Cover for the gear room on the side of a robot's wrist.
- Datum: first gear shaft at the joint face; x along the hand, z up, mm.
- The wrist's face is an oval, x -80 to 166 and z about ±80, with M5 threads at (-56, ±32), (12, ±63), (84, ±56), (146, ±30).
- Two shafts, at (0, 0) and (108, 0), each carry a 22 mm washer that stands 2 mm out of the joint face and a screw head that stands 7 mm out. Both turn.
- Oil splashes inside; the joint is closed with sealant.
- Outside: weld spatter and knocks against fixtures. Nothing may catch on it, and it may stand out by 20 mm at most.
- It rides at the end of the arm, so weight counts.
- 800 a year.

Nothing loads this cover but splashed oil and an occasional knock, and it rides at the arm's end, so aluminium will do. A356 is sand cast to the oval, which leaves only the joint face and the screw holes to mill.

The cover is 16 mm high. A pocket 10 mm deep clears the turning screw heads by 3 mm and leaves a 6 mm roof. Its walls slope by 0.3 mm per mm, so the sand draws easily. Outside the pocket the full thickness remains as a broad flat land for the sealant.

The eight M5 heads sit in 10 mm counterbores 6 deep, so they don't stand out. The outer edge falls away in steps from the crown to the rim, which lets the wrist slide off a fixture that it touches.

The part in build123d (millimetres):

```python
"""Side cover. The origin and x are the brief's; y here is the brief's z (up), and z points out of the joint face, which lies at z = 0."""

import math
from collections import namedtuple
from functools import cache
from itertools import groupby
from build123d import *

DRAFT = 2
STOCK = 4  # on cast faces that are machined
LEAD_IN = 0.8
BROKEN = 0.4
PITCH = {3: 0.5, 4: 0.7, 5: 0.8, 6: 1, 8: 1.25, 10: 1.5, 12: 1.75, 16: 2, 18: 1.5, 20: 2.5}
CLEARANCE = {3: 3.4, 4: 4.5, 5: 5.5, 6: 6.6, 8: 9, 10: 11, 12: 13.5, 16: 17.5, 20: 22, 24: 26}
COUNTERBORE = {4: 8, 5: 10, 6: 11, 8: 15, 10: 18, 12: 20, 16: 26, 20: 33}
NOTCH_ANGLE, NOTCH_DEPTH = 120, 2  # of a vee-shaped notch
OVAL = [(-80, 0), (-66, -46), (-20, -76), (40, -78), (110, -68), (152, -48), (166, 0), (152, 48), (110, 68), (40, 78), (-20, 76), (-66, 46)]
OVAL_SCREWS = [(x, side * z) for x, z in ((-56, 32), (12, 63), (84, 56), (146, 30)) for side in (1, -1)]
WRIST_COVER_T = 16
X, Y, Z = Vector(1, 0, 0), Vector(0, 1, 0), Vector(0, 0, 1)
SLOPE = math.tan(math.radians(DRAFT))


def polar(r, angle):
    return r * math.cos(math.radians(angle)), r * math.sin(math.radians(angle))


def face_at(x, y, z, out):
    """A work plane that looks along out; its first axis is X, or Y where it looks along X."""
    return Plane((x, y, z), x_dir=Y if abs(out.X) > 0.99 else X, z_dir=out)


def on(plane, spots=((0, 0),), turn=0):
    return [plane.location * Pos(u, v) * Rot(0, 0, turn) for u, v in spots]


def spun(profile, plane=Plane.XY):
    """A body of revolution about the plane's normal from (radius, height) or (radius, height, corner radius)."""
    with BuildPart(mode=Mode.PRIVATE) as part:
        with BuildSketch(Plane.XZ) as sketch:
            Polygon(*[p[:2] for p in profile], align=None)
            for r, z, radius in (p for p in profile if len(p) == 3):
                fillet(sketch.vertices().sort_by_distance((r, z, 0))[0], radius)
        revolve(axis=Axis.Z)
    return plane.location * part.part.solid()


def tube(outer, inner, z0, z1, plane=Plane.XY):
    return spun([(inner / 2, z0), (outer / 2, z0), (outer / 2, z1), (inner / 2, z1)], plane)


def outline(corners, radius=0):
    """A flat face with rounded corners; a third number is that corner's own radius."""
    with BuildSketch(mode=Mode.PRIVATE) as sketch:
        Polygon(*[c[:2] for c in corners], align=None)
        for c in corners:
            if r := c[2] if len(c) == 3 else radius:
                fillet(sketch.vertices().sort_by_distance((*c[:2], 0))[0], r)
    face = sketch.sketch.face()
    return face if face.normal_at().Z > 0 else -face


def box_outline(u0, u1, v0, v1, radius=0):
    return outline([(u0, v0), (u1, v0), (u1, v1), (u0, v1)], radius)


def prism(face, z0, z1, plane=Plane.XY):
    return plane.location * Solid.extrude(Pos(0, 0, z0) * face, Z * (z1 - z0))


def drafted(u0, u1, v0, v1, radius, z0, z1, plane=Plane.XY, slope=SLOPE):
    """A rounded block that narrows from z0 to z1."""
    s = slope * abs(z1 - z0)
    ends = Pos(0, 0, z0) * box_outline(u0, u1, v0, v1, radius), Pos(0, 0, z1) * box_outline(u0 + s, u1 - s, v0 + s, v1 - s, radius)
    return plane.location * Solid.make_loft([end.outer_wire() for end in ends], ruled=True)


def smooth(points):
    return Wire([Edge.make_spline([Vector(*p) for p in points], periodic=True)])


def rim_through(points, spans=1):
    """A closed spline, in so many tangent spans."""
    if spans == 1:
        return Wire([Edge.make_spline(points, periodic=True, parameters=list(range(len(points) + 1)))])
    step, ways = len(points) // spans, [points[(k + 1) % len(points)] - points[k - 1] for k in range(len(points))]
    return Wire([Edge.make_spline((points * 2)[k:k + step + 1], [ways[k] / 2, ways[(k + step) % len(points)] / 2], parameters=list(range(step + 1)), scale=False) for k in range(0, len(points), step)])


def tiers(wire, levels, plane=Plane.XY, count=60, spans=1):
    """A loft through an anticlockwise outline, drawn in by so much at each (height, inset)."""
    spots = [(wire.position_at(k / count), Z.cross(wire.tangent_at(k / count))) for k in range(count)]
    return plane.location * Solid.make_loft([rim_through([p + inward * inset + Z * height for p, inward in spots], spans) for height, inset in levels], ruled=True)


def cut(*tools):
    add(list(tools), mode=Mode.SUBTRACT)


Facing = namedtuple("Facing", "name at d over rough spigot", defaults=(STOCK + 4, 0, 0))  # a round face; rough: the hole in it; spigot: (diameter, height) left standing
Flat = namedtuple("Flat", "name at size over corner rough", defaults=(STOCK + 4, 32, 0))  # an oblong face (u0, u1, v0, v1), with the corners that its cutter leaves
Seat = namedtuple("Seat", "name at d depth rough top fit lead_in", defaults=(0, 0, True, LEAD_IN))  # a bore from top down to depth; rough: its size before
LeadIn = namedtuple("LeadIn", "name at d")  # of a bore that is cut from its other end
Slot = namedtuple("Slot", "name at ends width depth")
ArcSlot = namedtuple("ArcSlot", "name at r middle swing width depth")
Vee = namedtuple("Vee", "name at ends")  # a vee-shaped notch from one end to the other
Groove = namedtuple("Groove", "name at d top width bore")  # a circlip's groove
Shoulder = namedtuple("Shoulder", "name at d top width rim")  # the far face of a flange, cut from its rim in to d
Rim = namedtuple("Rim", "name at d", defaults=(0,))  # the outline of a milled face is broken; d: if it is round
Holes = namedtuple("Holes", "name at spots d depth kind sink over pitch", defaults=("drill", None, 0, None))  # kind: drill, jig drill, flat, ream, tap or tap through; sink: (diameter, depth); pitch: if fine


def tap_drill(d, pitch=None):
    return round(d - (pitch or PITCH[d]) + 0.01, 1)


def drill_depth(holes):
    return holes.depth + {"tap": 3 * PITCH.get(holes.d, 0), "ream": 2}.get(holes.kind, 0)


def cutters(f):
    """What a milled feature takes away."""
    if isinstance(f, Facing):
        if not f.spigot:
            return [tube(f.d, 0, 0, f.over, f.at)]
        r, h = f.spigot[0] / 2, f.spigot[1]
        return [spun([(r, 0), (f.d / 2, 0), (f.d / 2, f.over), (0, f.over), (0, h), (r - LEAD_IN, h), (r, h - LEAD_IN)], f.at)]
    if isinstance(f, Flat):
        return [prism(box_outline(*f.size, f.corner), 0, f.over, f.at)]
    if isinstance(f, Seat):
        r, c = f.d / 2, f.lead_in * f.fit
        mouth = [(r, -f.top - c), (r + c, -f.top)] if c else [(r, -f.top)]
        return [spun([(0, -f.depth), (r, -f.depth), *mouth, (0, -f.top)], f.at)]
    if isinstance(f, LeadIn):
        return [spun([(0, -LEAD_IN), (f.d / 2, -LEAD_IN), (f.d / 2 + LEAD_IN, 0), (0, 0)], f.at)]
    if isinstance(f, Slot):
        with BuildSketch(mode=Mode.PRIVATE) as slot:
            a, b = (Vector(*end) for end in f.ends)
            SlotCenterPoint((a + b) / 2, b, f.width)
        return [prism(slot.sketch.face(), -f.depth, 2, f.at)]
    if isinstance(f, ArcSlot):
        with BuildSketch(mode=Mode.PRIVATE) as slot:
            SlotArc(Edge.make_three_point_arc(*[polar(f.r, f.middle + k * f.swing) for k in (-1, 0, 1)]), f.width)
        return [prism(slot.sketch.face(), -f.depth, 1, f.at)]
    if isinstance(f, Vee):
        (a, b), half = (Vector(*end) for end in f.ends), NOTCH_DEPTH * math.tan(math.radians(NOTCH_ANGLE / 2))
        flanks = prism(outline([(0, -NOTCH_DEPTH), (half, 0), (half, 1), (-half, 1), (-half, 0)]), 0, (b - a).length, Plane(a, x_dir=Z.cross(b - a), z_dir=b - a))
        return [f.at.location * flanks.fuse(*[Pos(end) * spun([(0, -NOTCH_DEPTH), (half, 0), (half, 1), (0, 1)]) for end in (a, b)])]
    if isinstance(f, Groove):
        return [tube(f.d, 0, -f.top - f.width, -f.top, f.at)]
    if isinstance(f, Rim):
        return [spun([(f.d / 2 - BROKEN, 0), (f.d / 2 + 2, 0), (f.d / 2 + 2, -2 - BROKEN)], f.at)]
    if isinstance(f, Shoulder):
        return [tube(f.rim + 20, f.d, -f.top - f.width, -f.top, f.at)]
    r, deep = f.d / 2, drill_depth(f)
    core = tap_drill(f.d, f.pitch) / 2 if f.kind == "tap" else r - 0.15 if f.kind == "ream" else r
    point = 0 if f.kind == "flat" else core * math.tan(math.radians(31 if f.kind == "jig drill" else 20))
    profile = [(0, -deep - point), (core, -deep)] + [(core, -f.depth), (r, -f.depth)] * (core != r)
    profile += [(r, -f.sink[1]), (f.sink[0] / 2, -f.sink[1]), (f.sink[0] / 2, f.over)] if f.sink else [(r, f.over)]
    hole = spun(profile + [(0, f.over)])
    return [place * hole for place in on(f.at, f.spots)]


def rim_of(all_faces, plane):
    """The outline of the face that lies in the plane; of several, the nearest to its origin."""
    flat = [face for face in all_faces.filter_by(GeomType.PLANE) if face.normal_at().dot(plane.z_dir) > 0.9999 and abs(plane.to_local_coords(face.center()).Z) < 0.001]
    return min(flat, key=lambda face: face.distance_to(plane.origin)).outer_wire()


def machine(features):
    for follows_outline, run in groupby(features, lambda f: isinstance(f, Rim) and not f.d):
        if follows_outline:
            chamfer([edge for rim in run for edge in rim_of(faces(), rim.at).edges()], BROKEN)
        else:
            cut(*[tool for feature in run for tool in cutters(feature)])


@cache
def side_cover_skin():
    t = WRIST_COVER_T
    return tiers(smooth(OVAL), [(-STOCK, 0), (6, 0.5), (t - 4, 4), (t - 1, 10), (t, 20)])


def side_cover_room():
    room = -38, 132, -42, 42, 30, -STOCK
    return drafted(*room, WRIST_COVER_T - 6, slope=0.3) + drafted(*room, -24)


def side_cover_cuts():
    return [Flat("joint face", face_at(0, 0, 0, -Z), (-92, 180, -92, 92)),
            Holes("screws", Plane.XY.offset(WRIST_COVER_T), OVAL_SCREWS, CLEARANCE[5], WRIST_COVER_T + 0.5, "flat", (COUNTERBORE[5], 6))]


with BuildPart() as part:
    add(side_cover_skin())
    cut(side_cover_room())
    machine(side_cover_cuts())

result = part.part
```
